- Driven gear of a roller brake in a prosthetic hand. It must first push the rollers free, then turn the cam.
- Datum: gear-side face of the cam, on its axis; z toward the rollers.
- Cam: within 7 mm in diameter, z = 0 to 4. Its key, z = -1.2 to 0, has corners at (±2.8, ±1.5), from which its flanks rise at 12° to (±0.92, ±1.9).
- Cam shaft: 2.96 mm, with a circlip groove from z = -4.7 to -4.0. At the key it widens in a cone to 3.76 mm, z = -1.6 to -1.2.
- Four rollers, 2.5 mm in diameter, at (±2.44, ±3.48), z = 0 to 4.
- Fixed ring round them: 11 mm bore, from z = -0.5.
- Driving gear: steel, 37 teeth, module 0.4, 20°, axis 14.8 mm away, z = -3.9 to -0.9; ratio 1:1.
- The cam may turn only after 12° of lost motion.
- 0.45 N m at peak, both ways, in oil; 60 a year.

The order of events decides the shape: rollers first, cam second. A 10.7 mm boss enters the ring with 0.15 mm to spare. A slot 7.6 mm wide through it leaves two dogs, one on each side of the cam. Their flat walls stand 0.11 mm from the rollers, so they touch after about 2° of turn.

The cam's key lies in a pocket below the slot, 4.1 mm wide. The key's flanks lie flat on its walls after 12°, and only then does the wheel carry the cam. The flanks then bear at most 2.43 mm to each side of the axis, so at peak torque each of the two contacts takes at least 450/(2 × 2.43) = 93 N.

Phosphor bronze runs well on the steel shaft and against the steel driving gear. The teeth are 3 mm wide, and a circlip behind them keeps the wheel on.

The wheel is turned and reamed, slotted, pocketed with a 2.5 mm cutter, and hobbed on its bore.

CAD program (CadQuery, mm):

```python
"""Clutch wheel. The brief's datum, the cam's gear-side face, lies at z = -3.5 here."""

import math
import cadquery as cq

SIDES = (-1, 1)
LEAD = 0.3  # lead-in chamfer of seats and shaft ends
CORNER_S = 1.3


def turned(point, degrees):
    """A point of a plane, turned about the origin."""
    c, s = math.cos(math.radians(degrees)), math.sin(math.radians(degrees))
    return (point[0] * c - point[1] * s, point[0] * s + point[1] * c)


FLEXION_MOTOR_SHAFT = 3
MODULE, BACKLASH = 0.4, 0.04
TEETH = 37
RING_BORE = 11
CAM_Z = (-3.5, 0.5)
DOG_SLOT = 7.6
DOG_D = RING_BORE - 0.3
CLUTCH_LOST = 12  # degrees that the wheel turns before it carries the cam's key; its dogs reach the rollers after 2
KEY_Z = -4.7
KEY_END = (2.8, 1.5)
KEY_ROOT = 0.4
KEY_POCKET_Y, KEY_POCKET_Z = turned(KEY_END, CLUTCH_LOST)[1], KEY_Z - 0.1
GEAR_Z = (-7.4, -4.4)
DOG_Z = (CAM_Z[0] - 0.1, CAM_Z[1] - 0.2)


def gear_teeth(teeth, z0, z1):
    """A spur gear with 20 degree involute teeth, one of them on +x."""
    pitch_r = MODULE * teeth / 2
    base_r, root_r, tip_r = pitch_r * math.cos(math.radians(20)), pitch_r - 1.25 * MODULE, pitch_r + MODULE

    def half_angle(r):
        roll = [math.tan(a) - a for a in (math.radians(20), math.acos(min(base_r / r, 1)))]
        return math.degrees((math.pi * MODULE / 2 - BACKLASH) / (2 * pitch_r) + roll[0] - roll[1])

    step = 360 / teeth
    profile = cq.Workplane("XY", origin=(0, 0, z0))
    for k in range(teeth):
        rise, fall = ([turned((r, 0), k * step + s * half_angle(r)) for r in (root_r, pitch_r, tip_r)] for s in SIDES)
        profile = profile.lineTo(*rise[0]) if k else profile.moveTo(*rise[0])
        profile = profile.threePointArc(rise[1], rise[2]).lineTo(*fall[2]).threePointArc(fall[1], fall[0])
    return profile.close().extrude(z1 - z0)


def clutch_wheel(teeth):
    """The driven gear; its two dogs free the rollers, and then its pocket carries the cam's key."""
    dogs = (
        cq.Workplane("XY", origin=(0, 0, GEAR_Z[1]))
        .circle(DOG_D / 2)
        .extrude(DOG_Z[1] - GEAR_Z[1])
        .faces(">Z")
        .chamfer(LEAD)
    )
    slot = (
        cq.Workplane("XY", origin=(0, 0, DOG_Z[0]))
        .rect(DOG_SLOT, 2 * DOG_D)
        .extrude(DOG_Z[1] - DOG_Z[0])
    )
    key_pocket = (
        cq.Workplane("XY", origin=(0, 0, KEY_POCKET_Z))
        .rect(DOG_SLOT, 2 * KEY_POCKET_Y)
        .extrude(DOG_Z[0] - KEY_POCKET_Z)
        .edges("|Z")
        .fillet(CORNER_S)
    )
    r = FLEXION_MOTOR_SHAFT / 2
    bore = (
        cq.Workplane("XZ")
        .polyline([
            (0, GEAR_Z[0]),
            (r + LEAD, GEAR_Z[0]),
            (r, GEAR_Z[0] + LEAD),
            (r, KEY_POCKET_Z - KEY_ROOT),
            (r + KEY_ROOT, KEY_POCKET_Z),
            (0, KEY_POCKET_Z),
        ])
        .close()
        .revolve(360, (0, 0), (0, 1))
    )
    return gear_teeth(teeth, *GEAR_Z).union(dogs).cut(slot).cut(key_pocket).cut(bore)


result = clutch_wheel(TEETH)
```
